- A robot's arm has no brakes. When folded back for travel, it needs something to lie on.
- Datum: deck's top; x forward, y left, mm.
- The arm's underside, flat and about 40 wide, parks at z 29.25 over x -25 to 7, centred near y 55.
- Deck holes for M3 screws from below: (-15, 44) and (-15, 66).
- Free deck: from a slot that ends at x -24 to a grommet that begins at x 9.
- Two loose leads hang under the parked arm. One, 5 thick, runs from (1, 39) to (-12, 26) at z 11 to 13; the other, 3 thick, passes (-5, 34) at z 27.
- Worst load: the shoulder motor stalls and presses the arm down with 3.8 N·m, 132 from its axis.
- It must not hold the arm up off its parked position.
- Quantity: ten a year.

The worst load is 3.8 / 0.132 = 29 N, so a small printed PETG block is ample. It is 15 mm long, 34 mm wide and 29 mm high, which leaves 0.25 mm under the parked arm. The shoulder motor reaches its position without pushing against the rest, and a powerless arm settles by only that much.

Above 10 mm it is a box with 3 mm walls. These have about 260 mm² of section, so 29 N gives 0.11 MPa. The hollow saves print time and weight.

The lowest 10 mm stay solid, because two M3 inserts go in from below in holes 7 mm deep. With the screws under the deck, no screw head can catch the arm. The rest could catch a lead, though: centred under the arm, it would have its front right corner at (-6, 36), and clear the 5 mm one by only 0.3 mm. A lead that lands on top is squeezed, and holds the arm up by almost its own thickness. So the right end stands at y 40, which leaves about 3 mm beside that lead and 2 mm of wall beside the insert's hole. It prints upright, with its open end up, and needs no support. Three shallow grooves run across the front. The top one thins the front wall to 2 mm, which leaves about 220 mm² and 0.13 MPa there.

The model, in CadQuery:

```python
"""Arm rest."""

import cadquery as cq

INSERT_L = {2: 3, 2.5: 4, 3: 4}  # heat-set inserts, in holes of d + 1
SERVO_TAIL = 35.25
DECK_Z = 116
WALL = 2
FORK_W = 24
FOOT_SEAT = 5
TURNTABLE_Z = DECK_Z + 1
SHOULDER_Z = TURNTABLE_Z + FOOT_SEAT + SERVO_TAIL
REST_X, REST_Y, REST_SCREWS = (-21, -6), (40, 74), [(-15, 44), (-15, 66)]  # the right end stays clear of the arm's leads
REST_H = SHOULDER_Z - FORK_W / 2 - DECK_Z - 0.25


def block(xs, ys, zs):
    return (
        cq.Workplane("XY", origin=(sum(xs) / 2, sum(ys) / 2, zs[0]))
        .rect(xs[1] - xs[0], ys[1] - ys[0])
        .extrude(zs[1] - zs[0])
    )


def grown(ends, by):
    return ends[0] - by, ends[1] + by


def insert_holes(points, size):
    return (
        cq.Workplane("XY")
        .pushPoints(points)
        .circle((size + 1) / 2)
        .extrude(INSERT_L[size] + size)
    )


rest = block(REST_X, REST_Y, (0, REST_H)).edges("|Z").fillet(1)
for z in (3, 7, 11):  # grooves on the front
    groove = (
        cq.Workplane("XZ", origin=(0, REST_Y[0] + 2, 0))
        .polyline([(REST_X[1], z - 1), (REST_X[1] - 1, z), (REST_X[1], z + 1)])
        .close()
        .extrude(REST_Y[0] - REST_Y[1] + 4)
    )
    rest = rest.cut(groove)
rest = rest.cut(block(grown(REST_X, -WALL - 1), grown(REST_Y, -WALL - 1), (10, REST_H)))
rest = rest.cut(insert_holes(REST_SCREWS, 3))

result = rest
```
